- One of two upright supports that carry a crane's rope drum over its base. Datum: the drum axis.
- The base plate's top lies 260 mm below the axis. It ends 83 mm behind the axis; the mast's foot begins 165 mm in front.
- Bearing housing: 150 mm spigot, 210 mm flange, four M12 bolts on a 180 mm circle at 45° to the vertical.
- One of the pair also holds the gearmotor's reaction pin, 60 mm across at its root, 200 mm straight below the axis. The pin is loaded 48 mm outside the support, and the two supports' middles are 440 mm apart.
- Peak loads: 19.5 kN of rope pull upward per support; 4.9 kN m of drum torque on the support with the pin.
- The two bores must line up once the supports are fixed.
- Indoors. 24 a year.

The plate is a short cantilever in its own plane, so a flat profile does the job. I laser-cut it from 20 mm S355, weld it to the base and bore the 150 mm seat after welding, so that the pair lines up.

The top is an arc of 115 mm radius, 10 mm outside the housing's flange. The foot is 170 mm long, from 100 mm in front of the axis to 70 mm behind, which leaves room for welds before the mast's foot and the base plate's edge.

At the foot, 4.9 kN m on 20 × 170² / 6 = 96,000 mm³ gives 51 MPa. The rope's pull, its small offset and the overhang of the gearmotor's reaction bring that to about 70 MPa. The pin's load also twists the foot, because it acts outside the plate, so that weld needs a load test. The four M12 threads are cut straight into the plate, whose 20 mm gives them more than one and a half diameters.

The model, in build123d:

```python
"""Hoist cheek, drawn lying flat: the drum axis is z, y is up once it stands, and the mast is toward -x."""

from math import cos, radians, sin
from build123d import *

UP = (0, 0, 1)
GIRDER_TOP = 275
PLATE_T = 20
PAD_T = 25
PAD_TOP = GIRDER_TOP + PAD_T
SPIGOT_D = 150
HOUSING_D = 210
BOLT_CIRCLE = 180
FLANGE_BOLTS = [(BOLT_CIRCLE / 2 * cos(radians(a)), BOLT_CIRCLE / 2 * sin(radians(a))) for a in range(45, 360, 90)]
DRUM_Z = 560


def through(d, points=((0, 0),)):
    with Locations(list(points)):
        Hole(d / 2)


crown, foot = HOUSING_D / 2 + 10, PAD_TOP - DRUM_Z
with BuildPart() as p:
    with BuildSketch():
        with BuildLine():
            Polyline((-crown, 0), (-crown, -60), (-100, foot), (70, foot), (crown, -60), (crown, 0))
            ThreePointArc((crown, 0), (0, crown), (-crown, 0))
        make_face()
    extrude(amount=PLATE_T, dir=UP)
    through(SPIGOT_D)
    through(12, FLANGE_BOLTS)

result = p.part
```
